- Carries the mains winding of a flat-lying transformer and insulates it from the core.
- Datum: centre of the core leg, x across, v up. The leg is 40 x 26 mm.
- Winding: 380 turns of 0.67 mm enamelled copper wire, then 1 mm of tape. Copper may fill about 0.62 of the winding section.
- Room: outer core legs at x = ±40 mm, case floor and cover at v = ±35.5 mm, 18.5 mm along the leg.
- Steel packs press on one end face at x = 20 to 40 mm on both sides, v = ±13 mm.
- Both winding leads leave through that end at x = 0, v = 25 and 28 mm. A cable tie must anchor them near x = -35, v = 28 mm.
- 110 V AC and 1.5 A at most; a thermal cut-out nearby opens at 125 °C. The plastic must not feed a fire.
- 500 a year.

The copper section is 380 x 0.353 = 134 mm². At a fill of 0.62 it needs 216 mm², which is 14.4 mm of length by 15 mm of build. Two 1.8 mm flanges make the bobbin 18 mm long, inside the 18.5 mm available.

I mould it in PBT with 30% glass, V0 grade, for heat and flame resistance. The bore is 40.5 x 26.5 mm at its narrow end, 0.25 mm clear of the leg all round. The tube wall is 1.8 mm at its thickest, with rounded corners for the wire. Flanges of 79 x 65 mm stand just above the tape and clear the outer legs by 0.5 mm.

The mould halves part at mid-height, so flanges and tube taper by 0.6° from there. The lead slot is 5 mm wide at the rim, narrows inwards, and stops 1.8 mm above the tube. A 4.5 mm eye in the same flange takes the tie.

CAD program (CadQuery, mm):

```python
"""Bobbin."""

import math

import cadquery as cq

DRAFT = 0.6
CORE_LEG = 40
CORE_STACK = 26
COIL_PLAY = 0.5
EYE_W, EYE_H, EYE_R = CORE_LEG + COIL_PLAY, CORE_STACK + COIL_PLAY, 0.5
BOBBIN_L, BOBBIN_W, BOBBIN_H, BOBBIN_WALL = 18, 79, 65, 1.8
LEAD_SLOT = 5
TIE_EYE = (-35, 28)
TIE_EYE_D = 4.5

tube_w, tube_h = EYE_W + 2 * BOBBIN_WALL, EYE_H + 2 * BOBBIN_WALL
tube = (
    cq.Workplane("XZ")
    .rect(tube_w, BOBBIN_L - BOBBIN_WALL)
    .extrude(tube_h / 2, taper=DRAFT)
    .faces("<Y")
    .edges("|Z")
    .fillet(EYE_R + BOBBIN_WALL)
)
flanges = (
    cq.Workplane("XZ")
    .rarray(1, BOBBIN_L - BOBBIN_WALL, 1, 2)
    .rect(BOBBIN_W, BOBBIN_WALL)
    .extrude(BOBBIN_H / 2, taper=DRAFT)
)
bobbin = tube.union(flanges).mirror("XZ", union=True)

# slot for the leads
slot_depth = (BOBBIN_H - tube_h) / 2 - BOBBIN_WALL
slot_end = LEAD_SLOT / 2 - slot_depth / math.tan(math.radians(88))
lead_slot = (
    cq.Workplane("XY")
    .polyline(
        [
            (-LEAD_SLOT / 2, BOBBIN_H / 2),
            (-slot_end, BOBBIN_H / 2 - slot_depth),
            (slot_end, BOBBIN_H / 2 - slot_depth),
            (LEAD_SLOT / 2, BOBBIN_H / 2),
        ]
    )
    .close()
    .extrude(-BOBBIN_L)
)
tie_eye = cq.Workplane("XY").center(*TIE_EYE).circle(TIE_EYE_D / 2).extrude(-BOBBIN_L)

eye_growth = 2 * BOBBIN_L * math.tan(math.radians(DRAFT))
eye = (
    cq.Workplane("XY", origin=(0, 0, -BOBBIN_L / 2))
    .rect(EYE_W, EYE_H)
    .workplane(offset=BOBBIN_L)
    .rect(EYE_W + eye_growth, EYE_H + eye_growth)
    .loft(ruled=True)
)

result = bobbin.cut(lead_slot).cut(tie_eye).cut(eye)
```
